At each end of a robot's upper arm, this piece connects the arm's tube to a joint housing, and must let the joint be taken off again. From the housing's end face: the housing is 116 mm across, but 114 mm over the first 11 mm, where a rubber band covers the screws, and has a socket of 100 mm, 12.5 mm deep. Eight countersunk M4 x 16 screws enter it radially 5.5 mm from the face, evenly spaced from 22.5° off the tube's pin hole, and their tips end 41 mm from the axis. On the other side the aluminium tube ends 4 mm from the face. It is 86 mm across with an 80 mm bore, turned to 85 mm over its last 24 mm, with a 4 mm pin hole 18 mm from its end. A 4 x 8 mm pin there keeps the joints at the arm's two ends parallel. The connection carries 140 N m of bending, and leads pass through the middle. It is used outdoors, and 80 are needed a year.

One side must come apart and the other needn't, so the collar has a screwed spigot for the housing and a glued socket for the tube. Both must be concentric, which turning from 6061 tube gives. It is anodised for outdoor use.

- **Spigot:** 99.98 mm across and 12 mm long, a close fit that the radial screws take up. Its wall is 10 mm, so each M4 finds 9 mm of thread and its tip stops 1 mm short of the bore. 140 N m loads the worst screw with 4 x 140,000 / (8 x 100) = 700 N.
- **Tube socket:** 85.1 mm, 24 mm deep, for a 0.05 mm glue line, with a 4 mm pin hole that meets the tube's.
- **Outside:** it flares from about 93 mm at the mouth to the housing's 116 mm, which keeps the mouth's wall at 3.75 mm and saves weight.
- **Bore:** 80 mm, level with the tube's, so there is no step for leads to catch on. The 8 mm pin is too long, though: collar and tube are 7.2 mm thick there, so a pin set 0.3 mm under the surface stands 1.1 mm into the bore. It must be shortened to 6.5 mm before it goes in.

The model, in CadQuery:

```python
"""Upper arm collar."""

import cadquery as cq

EDGE = 0.5
SPIGOT_PLAY = 0.02
ARM_TUBE_GAP = 0.1

branch_d = 116
land = 11
spigot_d, spigot_l, spigot_bore = 100, 12, 84
screw, radial = 4, 8

UPPER_TUBE, COLLAR_L, COLLAR_FLOOR = (86, 3), 28, 4
TUBE_TURNED, LINK_PIN, LINK_PIN_BACK = 1, 4, 6  # the tube's ends are turned, and a pin in each keeps the joints at the arm's two ends parallel


def bore(d, depth, r, z):
    """A radial bore along x that starts at radius r and runs inward."""
    return cq.Workplane("YZ", origin=(r, 0, z)).circle(d / 2).extrude(-depth)


def collar_section(tube):
    """A tube's end: the spigot lies above z = 0, the tube is bonded in below."""
    r = tube[0] / 2
    spigot = (spigot_d - SPIGOT_PLAY) / 2
    seat = (tube[0] - TUBE_TURNED + ARM_TUBE_GAP) / 2
    inner = min(spigot_bore / 2, r - tube[1])
    return [
        (seat, -COLLAR_L + EDGE),
        (seat + EDGE, -COLLAR_L),
        (r + 3.3, -COLLAR_L),
        (r + 4.8, -18),
        (branch_d / 2, -COLLAR_FLOOR),
        (branch_d / 2, -EDGE),
        (branch_d / 2 - EDGE, 0),
        (spigot, 0),
        (spigot, spigot_l - EDGE),
        (spigot - EDGE, spigot_l),
        (inner + EDGE, spigot_l),
        (inner, spigot_l - EDGE),
        (inner, -COLLAR_FLOOR + EDGE),
        (inner + EDGE, -COLLAR_FLOOR),
        (seat, -COLLAR_FLOOR),
    ]


tube = UPPER_TUBE

collar = (
    cq.Workplane("XZ")
    .polyline(collar_section(tube))
    .close()
    .revolve(360, (0, 0), (0, 1))
)

screw_bore = bore(screw, 14, spigot_d / 2 + 1, land / 2)
for k in range(radial):
    collar = collar.cut(screw_bore.rotate((0, 0, 0), (0, 0, 1), (k + 0.5) * 360 / radial))

collar = collar.cut(bore(LINK_PIN, 8, tube[0] / 2 + 4.2 + 1, LINK_PIN_BACK - COLLAR_L))

result = collar
```
